The frame is the flat base of a desk-top display quadcopter that never flies. Datum: the centre of its upper face, x towards the tail, z up.

- Four dummy motors, 10.4 mm across, stand on z = 0 at (±31.8, ±31.8). Each has a centring recess 4.3 mm across and 1.2 mm deep. A 1.75 mm shaft on its axis needs support at z = 1.2.
- Four standoffs, 2.2 mm across, stand at (±7.8, ±8.2), with their feet at z = -1.9. Stood loose, without a jig, their tips at z = 15.9 must stay within 1 mm of true.
- Two camera side plates seat on z = 0 at (-9.8, ±5.3). Their tabs, 2.4 mm in x by 1.6 mm, reach z = -1.0.
- 2 N may act on a propeller tip, 63 mm from the centre, with the centre held.
- 50 a year, from a one-person 3D-printing workshop.

The motors sit on the corners of a square, so a flat X reaches them directly. I print it in PLA on its underside, with the layers along the arms. An arm 7.5 mm wide leaves the 25 mm centre 14 mm out, so 2 N makes 99 N·mm. At 2.5 mm thick that is 13 MPa; at 1.5 mm it would be 35 MPa, too much for a print.

Eight-sided pads leave at least 0.8 mm round each motor. A 4 mm spigot, 1.2 mm high, centres the motor and carries the shaft.

The standoffs need a long guide. A 0.6 mm collar and a bore drilled to 2.3 mm guide them over 1.9 mm, so their tips stray 0.87 mm. Without the collar they would stray 1.3 mm. A 1.2 mm vent below takes the drill's tip and spare glue. The side plates' slots are 0.3 mm larger than the tabs.

CAD program (CadQuery, mm):

```python
"""Frame. Here z = 0 is its underside; the brief's datum, the upper face, is at z = FRAME_T."""

import math
import cadquery as cq

GLUE_PLAY = 0.3  # across a printed socket
POST_PLAY = 0.1  # across a drilled socket that holds a printed standoff upright
LEAD_IN = 0.3  # chamfer on pins, sockets and bed edges
SOCKET_DEPTH = 1.2
DIAGONAL = 90
ARM_ANGLE = 45
FRAME_T = 2.5
CENTRE_W = 25
ARM_W = 7.5
PAD_L, PAD_W, PAD_CORNER = 12.6, 12, 2.6
FRAME_CORNER_R = 0.6
SPIGOT_D, SPIGOT_H = 4, 1.2  # centres a motor, and its shaft stands on it
COLLAR_D, COLLAR_H = 4.2, 0.6
POST_D = 2.2
POST_FOOT = 2.5
DRILL_POINT = 118  # its foot seats in the cone that the drill leaves
VENT_D = 1.2  # under that cone, for the drill's tip and spare glue
POST_PITCH_X, POST_PITCH_Y = 15.6, 16.4  # the right-hand pair mirrors the left
CAMERA_W = 9
CHEEK_X = -9.8
CHEEK_T = 1.6
TAB_W = 2.4
MOTOR_XY = DIAGONAL / 2 * math.cos(math.radians(ARM_ANGLE))
MOTOR_AT = {
    "rear right": (MOTOR_XY, MOTOR_XY),
    "front right": (-MOTOR_XY, MOTOR_XY),
    "front left": (-MOTOR_XY, -MOTOR_XY),
    "rear left": (MOTOR_XY, -MOTOR_XY),
}
POST_AT = [(sx * POST_PITCH_X / 2, sy * POST_PITCH_Y / 2) for sx in (-1, 1) for sy in (-1, 1)]
POST_BORE = POST_D + POST_PLAY
POINT_SLOPE = 1 / math.tan(math.radians(DRILL_POINT / 2))
POST_BORE_DEPTH = POST_FOOT - (POST_PLAY / 2 + LEAD_IN) * POINT_SLOPE
CHEEK_Y = (CAMERA_W + CHEEK_T) / 2


def slot_cutter(length, width, depth):
    """A square-cornered socket that goes down from z = 0, with a lead-in at its mouth."""
    mouth = (
        cq.Workplane()
        .rect(length + 2 * LEAD_IN, width + 2 * LEAD_IN)
        .workplane(offset=-LEAD_IN)
        .rect(length, width)
        .loft()
    )
    return mouth.union(cq.Workplane().rect(length, width).extrude(-depth))


tab_slot = slot_cutter(TAB_W + GLUE_PLAY, CHEEK_T + GLUE_PLAY, SOCKET_DEPTH)
pad = cq.Workplane().rect(PAD_L, PAD_W).extrude(FRAME_T).edges("|Z").chamfer(PAD_CORNER)
pads = (
    cq.Workplane()
    .polarArray(DIAGONAL / 2, ARM_ANGLE, 360, 4)
    .eachpoint(lambda loc: pad.val().moved(loc), True)
)
arm = cq.Workplane().rect(DIAGONAL, ARM_W).extrude(FRAME_T)
frame = (
    cq.Workplane()
    .rect(CENTRE_W, CENTRE_W)
    .extrude(FRAME_T)
    .union(arm.rotate((0, 0, 0), (0, 0, 1), ARM_ANGLE))
    .union(arm.rotate((0, 0, 0), (0, 0, 1), -ARM_ANGLE))
    .union(pads)
    .edges("|Z")
    .fillet(FRAME_CORNER_R)
    .edges("<Z")
    .chamfer(LEAD_IN)
)

# Motor spigots
spigots = (
    cq.Workplane(origin=(0, 0, FRAME_T))
    .pushPoints(list(MOTOR_AT.values()))
    .circle(SPIGOT_D / 2)
    .extrude(SPIGOT_H)
)
frame = frame.union(spigots).edges(">Z").chamfer(LEAD_IN)

# Collars, and deep, snug sockets that hold the standoffs upright
collar = cq.Solid.makeCone(COLLAR_D / 2, POST_BORE / 2 + 2 * LEAD_IN, COLLAR_H)
collars = (
    cq.Workplane(origin=(0, 0, FRAME_T))
    .pushPoints(POST_AT)
    .eachpoint(lambda loc: collar.moved(loc), True)
)
point_h = POST_BORE / 2 * POINT_SLOPE
drill_point = cq.Solid.makeCone(0, POST_BORE / 2, point_h)
drill_points = (
    cq.Workplane(origin=(0, 0, FRAME_T + COLLAR_H - POST_BORE_DEPTH - point_h))
    .pushPoints(POST_AT)
    .eachpoint(lambda loc: drill_point.moved(loc), True)
)
frame = (
    frame.union(collars)
    .copyWorkplane(cq.Workplane(origin=(0, 0, FRAME_T + COLLAR_H)))
    .pushPoints(POST_AT)
    .cskHole(POST_BORE, POST_BORE + 2 * LEAD_IN, 90, depth=POST_BORE_DEPTH)
    .cut(drill_points)
    .pushPoints(POST_AT)
    .hole(VENT_D)
)

# Slots for the camera side plates, whose mouths notch the front collars
notch = cq.Workplane().box(
    TAB_W + GLUE_PLAY + 2 * LEAD_IN,
    CHEEK_T + GLUE_PLAY + 2 * LEAD_IN,
    COLLAR_H,
    centered=(True, True, False),
)
for y in (CHEEK_Y, -CHEEK_Y):
    frame = frame.cut(tab_slot.translate((CHEEK_X, y, FRAME_T)))
    frame = frame.cut(notch.translate((CHEEK_X, y, FRAME_T)))

result = frame
```
